An upright air cylinder with an oval bore drives a gripper. Its piston is to be designed; 1,200 are needed a year.

Datum: rod axis, Z 0 where the piston's underside rests on the base cover.
- Bore: 63 x 44 mm, corners R20, hard and polished. The roof is at Z 23.3; the stroke is 14.3 mm.
- A fixed boss, 23 mm in diameter, hangs from the roof down to Z 14.6.
- The base cover supports a rim 5 mm wide along the bore; in its middle is a pocket 31 mm in diameter and 5.7 mm deep.
- Rod: 11.95 mm, end at Z -1.5, two flats at Y ±5.4 over the last 1.5 mm, M6 thread. Its end face holds an O-ring, 6 x 1 mm, round the screw, and bears on about 41 mm².
- Magnetic switches sit outside the long walls, at X ±5.
- Air at up to 8 bar on either side. The rod can lean with 1,350 N at 6 bar, and metal must not touch the bore.

The roof and the stroke leave 9 mm for the rim, which must hold a seal and a bearing. The boss would hit a flat piston, so this one is a cup: a recess 24 mm wide and 9 mm deep clears the boss by 0.3 mm at the top, and a 30 mm hub drops into the cover's pocket.

It is milled from 7075-T6 and anodised. The screw's 7.5 kN (9 N m) and 1,943 N of air press on 41 mm² of rod end, up to 230 MPa. That is too near the yield of 6061.

The rim stands 0.3 mm off the bore. A groove at Z 2.25 takes a PTFE guide strip with 0.05 mm of play, so the strip touches first. The seal groove, at Z 5.9, squeezes a 2.62 mm X-ring by 10%. Two magnet pockets at Y ±16 put the magnets next to the switches. A seat with two flats keeps the oval in line with the rod.

The part in FreeCAD (millimetres):

```python
"""Piston."""

import FreeCAD as App
import Part
from FreeCAD import Vector
from math import radians, tan


class Seat:
    def __init__(self, d, depth):
        self.d = d
        self.depth = depth


LEAD = 0.3  # lead-in of seats and spigots
SLOT_Z = 37.5
JAW_TRAVEL = 12
BORE_LENGTH = 63
BORE_WIDTH = 44
BORE_R = 20
RAMP_ANGLE = 40  # of the wedge that drives the gripper's jaws, from the piston's axis; it sets the stroke
RATIO = tan(radians(RAMP_ANGLE))
STROKE = round(JAW_TRAVEL / RATIO, 1)
PISTON_Z, PISTON_HEIGHT = 8, 9
ROOF_Z = PISTON_Z + PISTON_HEIGHT + STROKE
ROD_SIZE = 12
ROD_PLAY = 0.05
ROD_FLATS, ROD_FLAT_LENGTH = 10.8, 1.5  # the rod's flats, which clock the piston
ROD_THREAD_D = 6
BUSH_LENGTH = 11
BUSH_SUNK = 0.2
BUSH_SEAT = Seat(18, BUSH_LENGTH + BUSH_SUNK)
BUSH_Z = SLOT_Z - BUSH_SEAT.depth
ROD_SEAL_ROOM = Seat(16, 2.7)
BOSS_D, BOSS_FLOOR = 23, 1
BOSS_Z = BUSH_Z - ROD_SEAL_ROOM.depth - BOSS_FLOOR
PISTON_GAP, END_GAP = 0.3, 0.3
HUB_D, HUB_HEIGHT = 30, 5.4
PISTON_RECESS = Seat(BOSS_D + 1, ROOF_Z - BOSS_Z + END_GAP)
ROD_SEAT_DEPTH, ROD_SEAT_R = PISTON_RECESS.depth + ROD_FLAT_LENGTH, 3.4
PISTON_HOLE = 6.4
PISTON_SCREW_HEAD = 2.24 * ROD_THREAD_D
PISTON_GLAND, PISTON_GROOVE, PISTON_SEAL_Z = 2.35, 3, 5.9  # 10% squeeze, 8% once it is stretched on
STRIP_THICKNESS = 1.55
STRIP_PLAY = 0.05
STRIP_GLAND, STRIP_GROOVE, STRIP_Z = STRIP_THICKNESS + STRIP_PLAY, 2.5, 2.25
MAGNET_Y = 16
MAGNET_POCKET = Seat(5.1, 4.2)


def flat_hole(step, lead):
    """A hole down from z = 0, with a lead-in and a flat floor."""
    r = step.d / 2
    bore = Part.makeCylinder(r, step.depth - lead, Vector(0, 0, -step.depth))
    return bore.fuse(Part.makeCone(r, r + lead, lead, Vector(0, 0, -lead)))


def rounded_box(length, width, height, r, z):
    """A box centred on the z axis, standing on z, with rounded upright edges."""
    box = Part.makeBox(length, width, height, Vector(-length / 2, -width / 2, z))
    return box.makeFillet(r, [e for e in box.Edges if e.BoundBox.ZLength > height / 2])


def oval(grow, height, z):
    """The bore's outline, grown all round and extruded up from z."""
    return rounded_box(BORE_LENGTH + 2 * grow, BORE_WIDTH + 2 * grow, height, BORE_R + grow, z)


def groove(gland, width, z):
    """A groove around the rim, centred on z."""
    return oval(0, width, z - width / 2).cut(oval(-gland, width, z - width / 2))


# Rim, with grooves for the seal and the guide strip
rim = oval(-PISTON_GAP, PISTON_HEIGHT, 0)
rim = rim.makeChamfer(LEAD, [e for e in rim.Edges if e.BoundBox.ZLength < LEAD])
rim = rim.cut(groove(PISTON_GLAND, PISTON_GROOVE, PISTON_SEAL_Z))
rim = rim.cut(groove(STRIP_GLAND, STRIP_GROOVE, STRIP_Z))

# Cup, with the rod's seat in its floor
hub = Part.makeCylinder(HUB_D / 2, HUB_HEIGHT, Vector(0, 0, -HUB_HEIGHT))
hub = hub.makeChamfer(LEAD, [e for e in hub.Edges if e.BoundBox.ZMax < -HUB_HEIGHT + LEAD])
piston = rim.fuse(hub).removeSplitter()
piston = piston.cut(flat_hole(PISTON_RECESS, LEAD).translated(Vector(0, 0, PISTON_HEIGHT)))

# The piston's seat for the rod's end and its two flats
seat_z = PISTON_HEIGHT - ROD_SEAT_DEPTH
seat = rounded_box(ROD_SIZE, ROD_FLATS + ROD_PLAY, ROD_FLAT_LENGTH, ROD_SEAT_R, seat_z)
piston = piston.cut(seat)
seat_rim = [
    e for e in piston.Edges
    if abs(e.CenterOfMass.z - seat_z - ROD_FLAT_LENGTH) < 1e-4
    and e.Length < ROD_SIZE
    and e.CenterOfMass.Length < ROD_SIZE
]
piston = piston.makeChamfer(LEAD, seat_rim)

screw_hole = flat_hole(Seat(PISTON_HOLE, HUB_HEIGHT), (PISTON_SCREW_HEAD - PISTON_HOLE) / 2)
screw_hole = screw_hole.rotated(Vector(0, 0, 0), Vector(1, 0, 0), 180)
piston = piston.cut(screw_hole.translated(Vector(0, 0, -HUB_HEIGHT)))
for y in (-MAGNET_Y, MAGNET_Y):
    piston = piston.cut(flat_hole(MAGNET_POCKET, LEAD).translated(Vector(0, y, PISTON_HEIGHT)))

result = piston
Part.show(result)
```
